Nose of a folding trolley: the golf bag stands on it and two casters swivel under it. x runs rearward from the casters' swivel line, z up from their seats (mm).

- Kingpin sockets: knurled, Ø16 x 25 above their flanges, pressed in from below at (0, ±114).
- Hinge cheeks: 40.8 apart, clamped on by M6 bolts at x 94, z -14 and x 116, z -38.
- Bag arms: pivot on M5 screws at (141, ±60.5), on ledges at z 21.
- Radio board: upright, 30 high, on a cover under the nose; screws at (-17, ±40.7), seats at z 19.
- Cable clip: Ø4.8 hole in a 2 mm wall on the left, at x 66, z -7.
- The next cover starts at x 154.5.
- Bag: 230 N at x 69; its foot must not slide back.
- At a kerb one caster may take 270 N upward.
- Outdoors; 5,000 a year.

The hard case is one caster at a kerb: 270 N at 114 mm off centre bends the crossbar and twists the tongue with 31 N m. I mould the piece in PA6-GF30 as a T-shaped shell with 3.5 mm walls, open below. Diagonal ribs, 2.4 mm thick, tie each kingpin's boss to the front wall and on to the tongue, so the open section does not twist like a tray.

The kingpin seats are cored small and drilled to 15.95 mm for the press fit, in bosses that stand 25 mm across outside. Two keels reach down under the tongue, 40.8 mm over their outer faces at the root, and cross ribs near the bolts prop them apart. Draft leaves 40.0 mm at the lower bolts, which draw each cheek in by 0.4 mm, so as drawn the cheeks miss their 40.8 mm. Flat pads round the bolt holes must bring the keels out to 40.8 mm there; the slides that core the holes can mould them.

Behind the bag's foot a heel rises to z 56 and stops it sliding. A ledge beside it carries each arm. The radio board's screw bosses hang from the roof, and the plastic in front of it lets the signal out. Slides form only the cross holes and the clip's seat.

CAD program (CadQuery, mm):

```python
"""Front carrier. Here the casters' swivel line lies at x = -619 and their seats at z = 184; the axes point the same way as in the list of needs."""

import math
import cadquery as cq

DRAFT = 1  # mouldings
RIB_DRAFT = 0.6
FINE_FILLET = 0.8
LEAD_IN = 0.6  # at the mouths of seats and sockets
SIDES = (1, -1)  # right, left
AXLE_Z = 140
UWB_COVER = (20, 97)
UWB_X, UWB_SCREW_Y, UWB_TOWER, UWB_ROOM = -636, 40.7, 19, 30.5
CLIP_HOLE = 4.8
CLIP_PANEL = 2
KEEL_CLIP = (-553, 177)
NOSE_X = -441
CHEEK_INNER = 20.4
CHEEK_BOLTS = [(-84, 30), (-62, 6)]
CARRIER_HALF = [(-465, 30), (-473, 51), (-582, 50, 24), (-606, 76, 30), (-624, 137, 10), (-648, 137, 12)]
CARRIER_BASE, CARRIER_WALL = 184, 3.5
CARRIER_PROFILE = [(-660, 218), (-589, 218), (-513, 197), (-455, 197)]
CARRIER_SLOT, CARRIER_BEVEL = (-605, -546, 24), 3
CROSSBAR_RIBS = (48, 82)
HEEL_FOOT_HALF = [(-465.2, 29.8), (-473.2, 50.8), (-533, 50.8), (-523, 24, 60)]
HEEL_TOP_HALF = [(-466.2, 29.3), (-473.9, 50), (-487, 50), (-477, 24, 60)]
HEEL_TOP = 240
HEEL_WINDOW = (-487.5, 13, 40)
LOWER_PIVOT, LOWER_LEDGE = (-478, 60.5), 205
SWIVEL_X = -619
SWIVEL_Y = 114
KINGPIN_LUG, KINGPIN_LUG_TOP = 25, 216.5  # it stands a little out of the crossbar's rear edge
SOCKET_D = 16
SOCKET_LENGTH = 26
SOCKET_SEAT = 15.95


def both_sides(half):
    return [*half, *((p[0], -p[1], *p[2:]) for p in reversed(half))]


def flipped(points, side):
    return [(p[0], side * p[1], *p[2:]) for p in points]


def oblong(x0, x1, y0, y1, radius=0):
    return [(x0, y0, radius), (x1, y0, radius), (x1, y1, radius), (x0, y1, radius)]


def polar(r, angle, about=(0, 0)):
    return about[0] + r * math.cos(math.radians(angle)), about[1] + r * math.sin(math.radians(angle))


def swung(points, angle, about=(0, 0)):
    """The points turned about the origin, which then moves to about."""
    return [(*polar(p[1], angle + 90, polar(p[0], angle, about)), *p[2:]) for p in points]


def strip(a, b, width, round_ends=False):
    over = width / 2 * round_ends
    angle = math.degrees(math.atan2(b[1] - a[1], b[0] - a[0]))
    return swung(oblong(-over, math.dist(a, b) + over, -width / 2, width / 2, over), angle, a)


def corners(points):
    """Each corner with its radius and the directions in and out of it."""
    spots = [cq.Vector(p[0], p[1], 0) for p in points]
    return [(p, points[k][2] if len(points[k]) > 2 else 0, (p - spots[k - 1]).normalized(), (spots[(k + 1) % len(spots)] - p).normalized())
            for k, p in enumerate(spots)]


def inset(points, by):
    hand = math.copysign(1, sum(a[0] * b[1] - b[0] * a[1] for a, b in zip(points, [*points[1:], points[0]])))
    moved = []
    for p, radius, a, b in corners(points):
        q = p + cq.Vector(-a.y - b.y, a.x + b.x, 0) * (hand * by / (1 + a.dot(b)))
        moved.append((q.x, q.y, radius and max(radius - by * hand * math.copysign(1, a.cross(b).z), 0.3)))
    return moved


def outline(points, z=0, plane="XY"):
    bends = []
    for p, radius, a, b in corners(points):
        half = a.getAngle(b) / 2
        crest = p + (b - a).normalized() * (radius / math.cos(half) - radius) if radius else None
        bends.append((p - a * (radius * math.tan(half)), crest, p + b * (radius * math.tan(half))))
    first = bends[0][0]
    path = cq.Workplane(plane).workplane(offset=z).moveTo(first.x, first.y)
    for (_, crest, end), (onward, _, _) in zip(bends, [*bends[1:], bends[0]]):
        if crest is not None:
            path = path.threePointArc((crest.x, crest.y), (end.x, end.y))
        if (onward - end).Length > 1e-5:
            path = path.lineTo(onward.x, onward.y)
    return path.wire()


def slope(angle):
    return math.tan(math.radians(angle))


def lofted(*levels, plane="XY"):
    """The solid through outlines (z, points)."""
    return cq.Solid.makeLoft([outline(points, z, plane).val() for z, points in levels], True)


def prism(points, z0, z1, draft=DRAFT, plane="XY"):
    """It has its size at z0 and narrows toward z1."""
    if draft:
        return lofted((z0, points), (z1, inset(points, abs(z1 - z0) * slope(draft))), plane=plane)
    return outline(points, z0, plane).extrude(z1 - z0).val()


def peg(at, d, z0, z1, draft=DRAFT, plane="XY"):
    base = cq.Plane.named(plane)
    foot, high = base.toWorldCoords((at[0], at[1], z0)), z1 - z0
    if draft:
        return cq.Solid.makeCone(d / 2, d / 2 - high * slope(draft), high, foot, base.zDir)
    return cq.Solid.makeCylinder(d / 2, high, foot, base.zDir)


def group(shapes):
    return cq.Workplane().newObject(shapes)


def prisms(outlines, z0, z1, draft=DRAFT):
    return group([prism(points, z0, z1, draft) for points in outlines])


def pegs(places, d, z0, z1, draft=DRAFT, plane="XY"):
    return group([peg(at, d, z0, z1, draft, plane) for at in places])


def creases(shape, outward, least=60):
    """The edges at which its faces turn by more than least degrees: outward, or else into a corner."""
    found = []
    for solid in shape.Solids():
        sides = {}
        for face in solid.Faces():
            for edge in face.Edges():
                sides.setdefault(edge.hashCode(), []).append((edge, face.normalAt(edge.positionAt(0.5))))
        for both in sides.values():
            if len(both) != 2:
                continue
            (edge, a), (_, b) = both
            if math.degrees(a.getAngle(b)) > least:
                # just in front of one face and behind the other: there is material only at an inside corner
                beside = edge.positionAt(0.5) + (a - b).normalized() * 0.02
                if solid.isInside(beside) != outward:
                    found.append(edge)
    return found


def inside_corners(piece):
    return creases(piece.val(), False, 45)


def room_corners(room, z0, z1, least=60):
    """Of a room that is cut from a piece, between two heights; they become the piece's inside corners."""
    return [edge for edge in creases(room.val(), True, least) if z0 + 0.01 < edge.positionAt(0.5).z < z1 - 0.01]


def carrier_skin(wall=0):
    """The crossbar with its tongue, the heel that the bag leans on, and a ledge for each arm."""
    top = [(x, z - wall) for x, z in CARRIER_PROFILE]
    edge, crest = both_sides(CARRIER_HALF), CARRIER_PROFILE[0][1]
    bevelled = lofted((CARRIER_BASE, inset(edge, wall)), (crest - CARRIER_BEVEL - 0.4 * wall, inset(edge, wall + 0.55)), (crest + 1 - wall, inset(edge, 0.4 * wall + CARRIER_BEVEL + 1.55)))
    plate = bevelled.intersect(prism([*top, (top[-1][0], 170), (top[0][0], 170)], -150, 150, 0, "XZ"))
    heel = lofted((CARRIER_BASE, inset(both_sides(HEEL_FOOT_HALF), wall)), (HEEL_TOP - wall, inset(both_sides(HEEL_TOP_HALF), wall)))
    ledges = [prism(inset(flipped(oblong(LOWER_PIVOT[0] - 13, LOWER_PIVOT[0] + 10.5, 36, LOWER_PIVOT[1] + 10.5, 10), s), wall), CARRIER_BASE, LOWER_LEDGE - wall) for s in SIDES]
    return [plate, heel, *ledges]


CARRIER_BOLTS = [(NOSE_X + x, AXLE_Z + z) for x, z in CHEEK_BOLTS]
KINGPINS = [(SWIVEL_X, s * SWIVEL_Y) for s in SIDES]
KEEL = [(-580, CARRIER_BASE), (-536, 160), (-511, 136), (-495, 136), (-495, 225), (-580, 225)]
KEEL_CLIP_SEAT = CHEEK_INNER - 3.8 + CLIP_PANEL


def keel_clip_seat():
    return group([
        peg(KEEL_CLIP, 10, KEEL_CLIP_SEAT, CHEEK_INNER + 1, -DRAFT, "XZ"),
        peg(KEEL_CLIP, CLIP_HOLE, KEEL_CLIP_SEAT - CLIP_PANEL - 1, CHEEK_INNER, 0, "XZ"),
    ])


def slot_bevel():
    """Round the slot's edge; it follows the slope of the tongue."""
    (x0, x1, wide), (_, (knee, crest), (low, foot), _) = CARRIER_SLOT, CARRIER_PROFILE
    fall = math.degrees(math.atan2(crest - foot, low - knee))

    def funnel(a, b):
        return prism(strip((a, 0), (b, 0), wide + 0.2, True), -CARRIER_BEVEL, 2, -45)

    return group([
        funnel(x0 - knee, 0).moved(cq.Location(cq.Vector(knee, 0, crest))),
        funnel(0, (x1 - knee) / math.cos(math.radians(fall)) + 0.8).moved(cq.Location(cq.Vector(knee, 0, crest), cq.Vector(0, 1, 0), fall)),
    ])


x0, x1, wide = CARRIER_SLOT
x, long, broad = HEEL_WINDOW
slot, window = strip((x0, 0), (x1, 0), wide, True), oblong(x - long / 2, x + long / 2, -broad / 2, broad / 2, long / 2)
face, back = CHEEK_INNER, UWB_X + UWB_COVER[0] / 2
ribs = [oblong(back, -495, s * (face - 1.9) - 1.9, s * (face - 1.9) + 1.9) for s in SIDES] + [oblong(back - 1.2, back + 1.2, -110, 110)]
inner, outer = CROSSBAR_RIBS
ribs += [oblong(x - 1.2, x + 1.2, -60, 60) for x in (-575, -532, -498)] + [oblong(-650, end, s * y - 1.2, s * y + 1.2) for end, y in ((back, inner), (-592, outer)) for s in SIDES]
braces = [(KINGPINS[0], (-647, outer + 3)), ((back, inner), (-611, outer)), ((back, inner), (-588, 57))]  # they keep the crossbar from twisting at a kerb
ribs += [flipped(strip(a, b, 2.4), s) for a, b in braces for s in SIDES]

rooms = cq.Workplane()
for room in carrier_skin(CARRIER_WALL):
    cells = (
        cq.Workplane(obj=room)
        .cut(pegs(KINGPINS, SOCKET_D + 7, CARRIER_BASE, HEEL_TOP, -RIB_DRAFT))
        .cut(prisms(ribs, CARRIER_BASE, HEEL_TOP, -RIB_DRAFT))
    )
    rooms = rooms.union(cells.newObject(room_corners(cells, CARRIER_BASE, HEEL_TOP)).fillet(FINE_FILLET))
rooms = rooms.cut(prisms([inset(slot, -3)], CARRIER_BASE + 6, HEEL_TOP, -DRAFT))

# they take the cheeks' bolts
keels = cq.Workplane().union(prisms(
    [oblong(-580, -495, s * (face - 1.9) - 1.9, s * (face - 1.9) + 1.9) for s in SIDES] + [oblong(x - 1.2, x + 1.2, -face + 1, face - 1) for x in (-532, -498)],
    CARRIER_BASE, 130, RIB_DRAFT))
keels = (
    keels.newObject(inside_corners(keels))
    .fillet(FINE_FILLET)
    .intersect(outline(KEEL, plane="XZ").extrude(30, both=True))
)

carrier = (
    cq.Workplane()
    .union(group(carrier_skin()))
    .union(pegs(KINGPINS, KINGPIN_LUG, CARRIER_BASE, KINGPIN_LUG_TOP))
    .cut(rooms)
    .union(keels)
    .cut(prisms([slot, window], CARRIER_BASE - 1, HEEL_TOP + 1, -RIB_DRAFT))
    .cut(slot_bevel())
)

# bosses that hang from the roof over a UWB board
uwb_screws = [(UWB_X, s * UWB_SCREW_Y) for s in SIDES]
carrier = (
    carrier
    .union(pegs(uwb_screws, 6, CARRIER_BASE + UWB_TOWER, CARRIER_BASE + UWB_ROOM + 1, -DRAFT))
    .cut(pegs(uwb_screws, 2.5, CARRIER_BASE + UWB_TOWER, CARRIER_BASE + UWB_ROOM, RIB_DRAFT))
)

# kingpin sockets, cored a little under size, with a chamfered mouth
carrier = (
    carrier
    .cut(pegs(KINGPINS, SOCKET_D - 0.6, CARRIER_BASE, KINGPIN_LUG_TOP - 2, RIB_DRAFT))
    .cut(pegs(KINGPINS, SOCKET_SEAT + 2 * LEAD_IN, CARRIER_BASE, CARRIER_BASE + 3 * LEAD_IN, 30))
)

carrier = (
    carrier
    .cut(keel_clip_seat())
    .cut(pegs([(LOWER_PIVOT[0], s * LOWER_PIVOT[1]) for s in SIDES], 5.2, CARRIER_BASE, LOWER_LEDGE, 0))
    .cut(pegs(CARRIER_BOLTS, 6.4, -face - 1, face + 1, 0, "XZ"))
)

# the sockets are drilled to size; each ends in the drill's point
drill_end = CARRIER_BASE + SOCKET_LENGTH - 0.4
carrier = (
    carrier
    .cut(pegs(KINGPINS, SOCKET_SEAT, CARRIER_BASE, drill_end, 0))
    .cut(group([cq.Solid.makeCone(SOCKET_SEAT / 2, 0, SOCKET_SEAT / 2 / slope(59), cq.Vector(*at, drill_end), cq.Vector(0, 0, 1)) for at in KINGPINS]))
)

result = carrier
```
